- Floor of a pool robot's suction chamber. It carries the filter bag and comes out by hand, without tools, for emptying.
- Datum: robot's centre on the pool floor, Z up, mm.
- Chassis opening: inner faces X ±154.9, Y ±105.9; lower edge Z 14.5. Each side wall is about 3 thick and has a window, Y ±28.5, Z 29 to 39. Below the window a notch, Y ±11.5, runs from the lower edge up to Z 25 and makes room for a finger. The chassis's sprue leaves a mark about 6 across on the lower edge, at X 0, Y 107.2.
- Tracks run outside X ±161.
- Bag: hem with a 3 mm elastic, over two hoops of 4 mm wire that stand at X ±115, Y ±82.
- Two flaps, 137 long and 2 thick, swing 65° on 3 mm pins: axes at Y ±82, Z 41, middles at X ±36, diagonally opposite. Each has a tail that reaches 9 past its axis and meets a stop on the lid.
- Water in: 14 m³/h.
- Load: 1 kg of wet debris, doubled for jerks.
- 20,000 a year.

ABS gives springy clips and a flat plate in one moulding. The 2.5 mm plate lies 12 mm above the pool floor and closes against the chassis's lower edge.

Two inlets of 132 x 20 mm give 5,280 mm², so 14 m³/h enters at 0.74 m/s. Their throats rise to Z 40, under the flaps, which keep dirt in when the pump stops.

A rim carries a 3 mm bead, and the hem's elastic sits under it. Sockets grip the hoops.

At each end two legs, 2.2 mm thick, hang from a hood and hook 2.3 mm into the window. Over 28 mm of length that bends them to 1.5 x 2.2 x 2.3 / 28² = 1 % strain. A stirrup joins them: a finger draws it inward and lifts the lid by it. The hood walls the clip off from the suction. Slides form the bead and the clips.

The model, in CadQuery:

```python
"""Bottom lid. At each end a finger draws a stirrup inward, which frees two barbs, and lifts the lid by it."""

from math import cos, radians, sin, tan
import cadquery as cq

DRAFT = 0.6
SLOPE = tan(radians(DRAFT))
BOSS_D = 9
CORNER_R, ROOT_R = 1.2, 0.7  # inside corners between walls, and at the roots of ribs
WALL_IN, WALL_OUT, END_IN, END_OUT, LEADER_Y, LEADER_D = 154, 157.6, 105, 108.6, 107.2, 7.4
SILL_Z = 14.5
WAIST_Z = 98
CLIP_Y, CLIP_Z, WINDOW_H, FINGER_Y = (14, 28), 29, 10, 11.5
LID_Z = 12
BAG_X = 127
BAG_Y = 98
BEAD_Z, BEAD_OUT, BAG_RIM_Z, BAG_RIM_T = 29, 3, 35, 2.1
HOOD_X, HOOD_Y, HOOD_Z, HOOD_WALL, HOOD_GAP = 128.5, 34, 60, 2.2, 0.25
INLET_X, INLET_Y, THROAT_Z = (-30, 102), (56, 76), 40
HINGE_Y, HINGE_Z, HINGE_D, FLAP_OPEN = 82, 41, 3, 65
HOOP_X = 115
HOOP_Y = 82
WIRE_D = 4


def rectangle(u, v, r=0):
    """Spans are (from, to), or one number for plus and minus."""
    (u0, u1), (v0, v1) = (sorted(s) if isinstance(s, tuple) else (-s, s) for s in (u, v))
    sketch = cq.Sketch().polygon([(u0, v0), (u1, v0), (u1, v1), (u0, v1), (u0, v0)])
    return sketch.vertices().fillet(r) if r else sketch


def pulled(sketch, start, end, on="XY", draft=DRAFT):
    """Extrudes a sketch from start to end; the draft narrows it toward end."""
    body = cq.Workplane("XY").placeSketch(sketch).extrude(abs(end - start), taper=draft)
    if end < start:
        body = body.mirror("XY")
    place = cq.Workplane(on).workplane(offset=start).plane.location
    return cq.Workplane(obj=body.val().moved(place))


def across(*points):
    """Extrudes an outline, seen along Y, over the width of the hood."""
    return cq.Workplane("XZ", origin=(0, HOOD_Y, 0)).polyline(points).close().extrude(2 * HOOD_Y)


def boss(d, start, end, draft=DRAFT):
    """A round boss at each foot of the hoops, d across at start."""
    height = abs(end - start)
    lean = height * tan(radians(draft))
    way = cq.Vector(0, 0, 1 if end > start else -1)
    cone = cq.Solid.makeCone(d / 2, d / 2 - lean, height, cq.Vector(0, 0, start), way)
    return cq.Workplane("XY").pushPoints(HOOP_FEET).eachpoint(lambda at: cone.moved(at))


def both_ends(body):
    return body.union(body.rotate((0, 0, 0), (0, 0, 1), 180))


def blend(body, radius, **where):
    """Rounds the inside corners of body: all, or those whose middles lie at x, y or z, each a size or (from, to), to either side of the origin."""
    solid = body.solids().val()

    def picked(edge):
        middle = edge.positionAt(0.5)
        place = {"x": abs(middle.x), "y": abs(middle.y), "z": abs(middle.z)}
        for key, span in where.items():
            if isinstance(span, tuple):
                if not span[0] < place[key] < span[1]:
                    return False
            elif abs(place[key] - span) >= 0.05:
                return False
        normals = [face.normalAt(middle) for face in edge.ancestors(solid, "Face").Faces()]
        n, m = normals[0], normals[-1]
        return n.getAngle(m) > radians(30) and solid.isInside(middle + (n - m) * 0.02)

    return body.solids().edges().filter(picked).fillet(radius)


def leaning(at_waist, z, way):
    """A drafted face of the chassis, which stands out most at the waist."""
    return at_waist + way * SLOPE * abs(z - WAIST_Z)


CLIP_T, BARB_X, BARB_Z, STIRRUP_X, STIRRUP_Z, EAR_T = 2.2, 157, CLIP_Z + 0.4, 137.5, 24, 3
RIM_X = BAG_X - BEAD_OUT
RIM_Y = BAG_Y - BEAD_OUT
EARS_X = (INLET_X[0] - 3 - EAR_T, INLET_X[1] + 3)
HOOP_FEET = [(sx * HOOP_X, sy * HOOP_Y) for sx in (1, -1) for sy in (1, -1)]
TAIL_STOP = 6
STOP_Y = HINGE_Y + TAIL_STOP * cos(radians(FLAP_OPEN)) - sin(radians(FLAP_OPEN))
STOP_Z = HINGE_Z - TAIL_STOP * sin(radians(FLAP_OPEN)) - cos(radians(FLAP_OPEN))


def by_wall(z, inset=0):
    """A point beside the chassis's side wall, seen along Y."""
    return leaning(WALL_IN, z, 1) - HOOD_GAP - inset, z


# two legs that hang from the hood's roof
root = HOOD_Z - 1.5
clip = (
    across(by_wall(LID_Z), by_wall(root), by_wall(root, CLIP_T), by_wall(LID_Z, CLIP_T))
    .union(across((WALL_IN - 1, BARB_Z), (BARB_X, BARB_Z), (BARB_X - 0.05, CLIP_Z + 1.7), (WALL_IN - 1, CLIP_Z + WINDOW_H + 1)))
    .intersect(pulled(rectangle((HOOD_X, WALL_OUT + 5), CLIP_Y[1]), root, LID_Z))
    .union(pulled(rectangle((STIRRUP_X, WALL_IN), CLIP_Y[0] - 0.3), STIRRUP_Z, LID_Z))
)
# The finger's way, between the clip's legs, and inside its stirrup; a lip is left to lift the lid by.
for half, floor, back in (
    (CLIP_Y[0], STIRRUP_Z - 0.3, HOOD_X + HOOD_WALL - 1),
    (FINGER_Y, SILL_Z - 0.3, STIRRUP_X + 2.5),
    (FINGER_Y, LID_Z - 1, STIRRUP_X + 5),
):
    clip = clip.cut(pulled(rectangle(half, (floor, HOOD_Z - 1)), WALL_OUT, back, "YZ"))

# walls the clip off from the suction; its two horns lead the lid in
horn = HOOD_Z + 8
hood = (
    pulled(rectangle((HOOD_X, WALL_OUT + 5), HOOD_Y), LID_Z, horn)
    .intersect(across((HOOD_X, LID_Z), by_wall(LID_Z), by_wall(HOOD_Z), by_wall(horn, 4.5), by_wall(horn, 8), by_wall(HOOD_Z, 13), (HOOD_X, HOOD_Z)))
    .cut(pulled(rectangle((HOOD_X, WALL_OUT), HOOD_Y - 2.6), horn, HOOD_Z))
)

# the bag's elastic lies under it
bead = (
    pulled(rectangle(BAG_X, BAG_Y, 7), BEAD_Z, BEAD_Z + 1, draft=0)
    .union(pulled(rectangle(BAG_X, BAG_Y, 7), BEAD_Z + 1, BAG_RIM_Z, draft=34))
    .cut(pulled(rectangle(WALL_OUT, HOOD_Y + 2), BAG_RIM_Z, BEAD_Z))
)

# sets the lid between the end walls
wedge = pulled(rectangle(1, (BAG_Y - 2, END_IN + 0.6)), SILL_Z, SILL_Z + 10).cut(
    cq.Workplane("YZ", origin=(-2, 0, 0))
    .polyline([(END_IN + 1, SILL_Z + 2), (END_IN + 1, SILL_Z + 10), (END_IN - 4, SILL_Z + 10)])
    .close()
    .extrude(4)
)

lid = pulled(rectangle(WALL_OUT, END_OUT - 0.5, 3), LID_Z, SILL_Z)
lid = lid.union(
    cq.Workplane("XY", origin=(0, 0, SILL_Z))
    .rect(2 * (WALL_IN + 0.5), 2 * (END_IN + 0.6))
    .workplane(offset=0.3)
    .rect(2 * (RIM_X - 2), 2 * (RIM_Y - 2))
    .loft(ruled=True)
)  # draft for the slides
lid = lid.union(pulled(rectangle(RIM_X, RIM_Y, 4), SILL_Z, BAG_RIM_Z))
lid = blend(lid, CORNER_R)
lid = lid.union(bead)
lid = blend(lid, CORNER_R, z=BEAD_Z)
lid = lid.cut(pulled(rectangle(RIM_X - BAG_RIM_T, RIM_Y - BAG_RIM_T, 2), BAG_RIM_Z, SILL_Z))
for x in (-100, -50, 0, 50, 100):
    lid = lid.union(pulled(rectangle((x - 0.9, x + 0.9), RIM_Y - 1), SILL_Z, SILL_Z + 6))
for y in (-22, 22):
    lid = lid.union(pulled(rectangle(RIM_X - 1, (y - 0.9, y + 0.9)), SILL_Z, SILL_Z + 6))
throat = pulled(rectangle((INLET_X[0] - 2.4, INLET_X[1] + 2.4), (INLET_Y[0] - 2.4, INLET_Y[1] + 2.4), 4), SILL_Z, THROAT_Z)
lid = lid.union(both_ends(throat))
lid = lid.union(boss(BOSS_D, SILL_Z, BAG_RIM_Z - 3))
lid = blend(lid, ROOT_R, z=SILL_Z)

lid = lid.union(both_ends(hood))
lid = blend(lid, CORNER_R, x=(HOOD_X - 1, WALL_IN - 5), z=(SILL_Z, SILL_Z + 1))
finger_well = pulled(rectangle((HOOD_X + HOOD_WALL, WALL_OUT + 5), HOOD_Y - HOOD_WALL), LID_Z, HOOD_Z - HOOD_WALL)
lid = lid.cut(both_ends(finger_well))
lid = blend(lid, CORNER_R, x=(HOOD_X + 1, WALL_IN - 5), z=(SILL_Z + 1, HOOD_Z - 1))
lid = lid.union(both_ends(clip))
lid = blend(lid, CORNER_R, x=(WALL_IN - 4, WALL_IN - 1.5), y=CLIP_Y, z=HOOD_Z - HOOD_WALL)

leader = pulled(rectangle(LEADER_D / 2, (LEADER_Y - LEADER_D / 2, END_OUT)), SILL_Z + 1, SILL_Z - 0.6, draft=0)
lid = lid.cut(both_ends(leader))  # clears the chassis's sprue mark
for x in (-BAG_X - 13, BAG_X + 13):
    lid = lid.union(both_ends(wedge.translate((x, 0, 0))))
for x in EARS_X:
    ear = pulled(rectangle((x - 0.2, x + EAR_T + 0.2), (HINGE_Y - 5, HINGE_Y + 5)), SILL_Z, HINGE_Z + 4.5)
    pin = cq.Workplane("YZ", origin=(x - 1, 0, 0)).center(HINGE_Y, HINGE_Z).circle((HINGE_D + 0.4) / 2).extrude(EAR_T + 2)
    lid = lid.union(both_ends(ear.cut(pin)))
middle = sum(INLET_X) / 2
lean = (STOP_Z - SILL_Z) * SLOPE
stop = pulled(rectangle((middle - 0.9 - lean, middle + 0.9 + lean), (INLET_Y[1] + 1 - lean, STOP_Y + lean)), SILL_Z, STOP_Z)
lid = lid.union(both_ends(stop))
lid = lid.cut(both_ends(pulled(rectangle(INLET_X, INLET_Y, 2), LID_Z, THROAT_Z)))

wires = (
    cq.Workplane("XY", origin=(0, 0, SILL_Z + 0.5))
    .pushPoints(HOOP_FEET)
    .circle((WIRE_D - 0.06) / 2)
    .extrude(BAG_RIM_Z - SILL_Z - 0.5)
)
lid = lid.cut(wires)
lid = lid.cut(boss(WIRE_D + 1, BAG_RIM_Z - 3, BAG_RIM_Z - 4.5, draft=25))

result = lid
```
